- Four M6 screws on a 41 mm circle hold a plastic track wheel to a steel shaft flange. One of these goes round each screw, so that the joint stays tight although the plastic creeps.
- The wheel's web is acetal, 12 mm thick, with holes reamed to 10 mm.
- On one side lies the steel flange, on the other a standard M6 washer, 12 mm across.
- The wheel passes 25 N m at peak, in both directions.
- Water and heat from the sun reach the joint.
- The parts must not fall out while the wheel is being fitted.
- 960 a year.

If the screws squeezed the acetal, it would creep and they would come loose. A steel sleeve as long as the web is thick, 12 mm, takes the clamping from washer to flange instead. With some 6 kN a screw and a friction of 0.15, the four joints hold 4 x 6,000 x 0.15 x 0.0205 = 74 N m, three times the peak.

The sleeve then drives the web as a dowel. 25 N m is 305 N on each, or 2.5 MPa over 10 x 12 mm of acetal. It is 10.08 mm outside, so it presses into the reamed hole and stays there during fitting.

The bore is 6.6 mm, the normal clearance for M6. The ends, chamfered 0.3 mm for pressing in, see about 165 MPa. Stainless 303 bears that, does not rust and turns quickly from bar.

CAD program (CadQuery, mm):

```python
"""Wheel sleeve. Clamped steel on steel to the shaft's flange, it drives the acetal web as a dowel"""

import cadquery as cq

CLEAR = {3: 3.4, 4: 4.5, 5: 5.5, 6: 6.6, 8: 9}
WHEEL_WEB_T = 12
WHEEL_SLEEVE_D, WHEEL_SLEEVE_GRIP = 10, 0.08  # pressed into reamed holes in the web

bore = CLEAR[6]
outside = WHEEL_SLEEVE_D + WHEEL_SLEEVE_GRIP
length = WHEEL_WEB_T

result = (
    cq.Workplane("XY")
    .circle(outside / 2)
    .extrude(length)
    .faces("<Z or >Z")
    .edges()
    .chamfer(0.3)
    .cut(cq.Workplane("XY").circle(bore / 2).extrude(length))
)
```
